A small camera, at most 0.3 kg, is to be carried ahead of a drone's nose, centred 134 mm in front of its flat front face, on a level pad whose underside is 50 mm below two screw points. These points take 2.9 mm tapping screws, 17 mm to each side of the centreline. The front propellers sweep 532 mm circles, centred 222 mm ahead of the face and 300 mm to each side, and nothing may come within 15 mm of them in plan; allow 3 g in gusts and landings, outdoors, for 150 a year.

The gap between the two propeller circles is narrow, so the part is a slim frame rather than a box. Two 9 mm bars leave the nose 34 mm apart, then slope down as 8 mm bars to the pad; a 7 mm cross bar ties them at the bend.

The pad is 64 × 52 mm and 5 mm thick. Its 22 mm corner radii keep it 18 mm from the circles. It has an 18 mm hole in the middle, and two cones under it taper from 17 to 8 mm. The pad has no screw holes, and with solid cones nothing would fasten the camera. So each cone has a 2.3 mm pilot hole, 10 mm deep, in its lower end; the camera's plate hangs there on two 2.9 mm tapping screws, 34 mm apart and 6 mm behind the camera's middle.

At 3 g the camera weighs 8.8 N, which gives 1.2 N m at the nose: 8 MPa in the two 9 mm bars, low for PA12. The 5 mm foot reaches 24 mm below the screws, so they share only 1,180 / 24 = 49 N of pull. Bars running in three directions are awkward to mould or mill but simple to sinter, so it is printed in one piece and painted.

CAD program (build123d, mm):

```python
"""Gimbal bracket. The empty camera mount ahead of the nose.

x runs aft and z up from the drone's own origin: the nose's front face lies at x = -124, the two screw points at z = 56.
"""

from build123d import *

M3_CLEAR = 3.4
PILOT_D, PILOT_DEPTH = 2.3, 10  # for the camera's 2.9 mm tapping screws
NOSE_X = -124
GIMBAL_ROOT, GIMBAL_PAD = (-166, 42), (-258, 6)  # x, z
GIMBAL_Y, GIMBAL_PAD_SIZE, GIMBAL_CORNER = 17, (64, 52), 22
GIMBAL_FOOT, GIMBAL_FOOT_T, GIMBAL_SCREW_Z = (32, 62), 5, 56
GIMBAL_SCREWS = [(side * GIMBAL_Y, GIMBAL_SCREW_Z) for side in (-1, 1)]


def strut(start, end, d, end_d=None):
    """A round bar or cone between two points."""
    way = Vector(end) - Vector(start)
    plane = Plane(start, z_dir=way)
    return Solid.make_cone(d / 2, end_d / 2, way.length, plane) if end_d else Solid.make_cylinder(d / 2, way.length, plane)


(root_x, root_z), (pad_x, pad_z) = GIMBAL_ROOT, GIMBAL_PAD
with BuildPart() as bracket:
    with Locations((NOSE_X, 0, GIMBAL_FOOT[0])):
        Box(GIMBAL_FOOT_T, 2 * GIMBAL_Y + 12, GIMBAL_FOOT[1] - GIMBAL_FOOT[0], align=(Align.MAX, Align.CENTER, Align.MIN))
    with BuildSketch(Plane.XY.offset(pad_z)):
        with Locations((pad_x, 0)):
            RectangleRounded(*GIMBAL_PAD_SIZE, GIMBAL_CORNER)
            Circle(GIMBAL_Y - 8, mode=Mode.SUBTRACT)
    extrude(amount=5)
    for y in (-GIMBAL_Y, GIMBAL_Y):
        add(strut((NOSE_X - 1, y, root_z), (root_x - 4, y, root_z), 9))
        add(strut((root_x, y, root_z), (pad_x + 16, y, pad_z + 2), 8))
        add(strut((pad_x + 6, y, pad_z + 1), (pad_x + 6, y, pad_z - 24), 17, 8))
        add(strut((pad_x + 6, y, pad_z - 24), (pad_x + 6, y, pad_z - 24 + PILOT_DEPTH), PILOT_D), mode=Mode.SUBTRACT)
    add(strut((root_x + 6, -GIMBAL_Y, root_z), (root_x + 6, GIMBAL_Y, root_z), 7))
    with Locations(*[Plane((NOSE_X, y, z), z_dir=(1, 0, 0)) for y, z in GIMBAL_SCREWS]):
        Hole(M3_CLEAR / 2, 2 * GIMBAL_FOOT_T)

result = bracket.part
```
